The switchgear of a belt conveyor for plasma treatment needs a housing on the frame; 200 a year. Sizes are in mm from the middle of the back's lower edge, left and right as seen from behind.

- Inside: a mounting plate from 125 left to 105 right and from 36 to 272 high, standing 12 off the back on four M4 standoffs at 115 left and 95 right, 46 and 262 high. Its deepest unit ends 98 from the back.
- Front: a door 18 deep with a 2 gap. Its switches reach 40 behind its face, and the wires need 40 between switches and units.
- Right side: a snap-in mains inlet, cut-out 32 × 25, 28 deep.
- Underside: four M16 cable glands, below the terminals they serve.
- Top: a speed controller on two M4 screws 80 apart, and a handle on two M4 screws 106 apart.
- Back: two upright hangers, straps 30 wide and 3 thick, welded on 60 left and 50 right. Each takes two M6 frame bolts: one 13 high, which also passes through the back, and one 338 high, above the box.
- Dry hall; about 8 kg complete; must be earthed, by two M4 weld studs on the floor: one inside, 36 right and 110 from the back, for the inlet's earth wire, and one beneath, 50 right and 30 from the back, for the wire to the frame.

The box is one blank of 1.2 mm DC01, laser-cut with all its openings and folded on four sides; the corners are then welded, the hangers and earth studs are welded on, and the box is powder coated. The studs are masked for this, since powder insulates. At 200 a year this needs no tool of its own.

Depth follows from the wires. With the box 164 deep, the door's face lies at 184 and its switches end at 144. The deepest unit ends at 98, so 46 mm stay free.

The width of 300 leaves about 44 mm between the mounting plate and the right wall, where the inlet needs 28. The height of 305 leaves about 32 above the plate.

Standoffs are pressed into 7.1 mm holes, so no screw heads stand out behind the back. The gland holes are 16.3 mm. Three lie straight under their terminals; the fourth is moved 33.5 mm aside.

CAD program (CadQuery, mm):

```python
"""Control box."""

import cadquery as cq

CLEAR = {3: 3.4, 4: 4.5, 5: 5.5, 6: 6.6, 8: 9}
HEIGHT = 750
P = 40  # 40-series profile, slot 8
LEG_TOP = HEIGHT - 2 * P
TIE_Z = (150, 475, LEG_TOP - P / 2)
SKIN = 1.2
BOX_W = 300
BOX_H = 305
BOX_D = 164
BOX_Z = 137
HANGER_Y = (-60, 50)
BOX_BOLT_Z = [z - BOX_Z for z in TIE_Z[:2]]
CHASSIS_OFF = 12
CHASSIS_T = 2
CHASSIS_SCREWS = [(y, z) for y in (-115, 95) for z in (46, 262)]
DIN_UNITS = {"Breaker": (0, -84, 36, 82, 72), "Contactor": (0, -38, 45, 78, 84), "Control supply": (0, 34, 88, 90, 60),
             "Terminal row": (1, -74, 56, 46, 44), "Stepper driver": (1, -22, 34, 108, 78), "PLC": (1, 42, 82, 90, 74)}  # rail, y, wide, high, deep
GLAND_WAYS = (("Terminal row", 0, -33.5), ("Stepper driver", 1, 0), ("Terminal row", 3, 0), ("PLC", 0, 0))  # the terminal over each gland, and how far beside it the gland lies
WIRE_ENTRY = 24  # behind a unit's front
INLET_AT = (-70, 44)
INLET_CUT = (32, 25)
SPEED_AT = (-92, 108)
HANDLE_AT = (-92, -25)
HANDLE_L = 120


def span(size):
    return -size / 2, size / 2


def channel(plane, wide, length, deep, t, ears):
    """A sheet with two flanges, bent at inside radius t; the flanges are longer than the bends by ears at each end."""
    w = wide / 2
    middle = (0, 0, BOX_H / 2)
    bent = (
        cq.Workplane(plane, origin=middle)
        .moveTo(-deep, -w)
        .lineTo(-2 * t, -w)
        .tangentArcPoint((0, -w + 2 * t), relative=False)
        .lineTo(0, w - 2 * t)
        .tangentArcPoint((-2 * t, w), relative=False)
        .lineTo(-deep, w)
        .lineTo(-deep, w - t)
        .lineTo(-2 * t, w - t)
        .tangentArcPoint((-t, w - 2 * t), relative=False)
        .lineTo(-t, -w + 2 * t)
        .tangentArcPoint((-2 * t, -w + t), relative=False)
        .lineTo(-deep, -w + t)
        .close()
        .extrude(length / 2, both=True)
    )
    flanges = (
        cq.Workplane(plane, origin=middle)
        .pushPoints([(-(deep + 2 * t) / 2, y) for y in span(wide - t)])
        .rect(deep - 2 * t, t)
        .extrude(length / 2 + ears, both=True)
    )
    return bent.union(flanges)


SPEED_SCREWS = [(SPEED_AT[0] + x, SPEED_AT[1]) for x in (-40, 40)]
HANDLE_SCREWS = [(HANDLE_AT[0], HANDLE_AT[1] + y) for y in span(HANDLE_L - 14)]


def terminal(name, k):
    """The x and y of the k-th way in a unit on the rails."""
    rail, y, wide, high, deep = DIN_UNITS[name]
    return WIRE_ENTRY - CHASSIS_OFF - CHASSIS_T - deep, y + (k - (wide // 9 - 1) / 2) * 9


BOX_GLANDS = [(terminal(name, k)[0], terminal(name, k)[1] + aside) for name, k, aside in GLAND_WAYS]

# side walls, then floor and top
box = channel("XY", BOX_W, BOX_H - 4 * SKIN, BOX_D, SKIN, SKIN - 0.3).union(
    channel("XZ", BOX_H, BOX_W - 4 * SKIN, BOX_D, SKIN, 2 * SKIN - 0.3)
)

# back
box = (
    box.copyWorkplane(cq.Workplane("YZ"))
    .pushPoints([(y, BOX_BOLT_Z[0]) for y in HANGER_Y])
    .hole(CLEAR[6], SKIN)
    .copyWorkplane(cq.Workplane("YZ"))
    .pushPoints(CHASSIS_SCREWS)
    .hole(7.1, SKIN)
)

# glands in the floor, screws in the top
box = (
    box.copyWorkplane(cq.Workplane("XY"))
    .pushPoints(BOX_GLANDS)
    .circle(16.3 / 2)
    .cutBlind(SKIN)
    .copyWorkplane(cq.Workplane("XY", origin=(0, 0, BOX_H)))
    .pushPoints(SPEED_SCREWS + HANDLE_SCREWS)
    .hole(CLEAR[4], SKIN)
)

# power inlet
box = (
    box.copyWorkplane(cq.Workplane("XZ", origin=(0, BOX_W / 2, 0)))
    .pushPoints([INLET_AT])
    .rect(INLET_CUT[0] + 0.5, INLET_CUT[1] + 0.5)
    .cutBlind(SKIN)
)

result = box
```
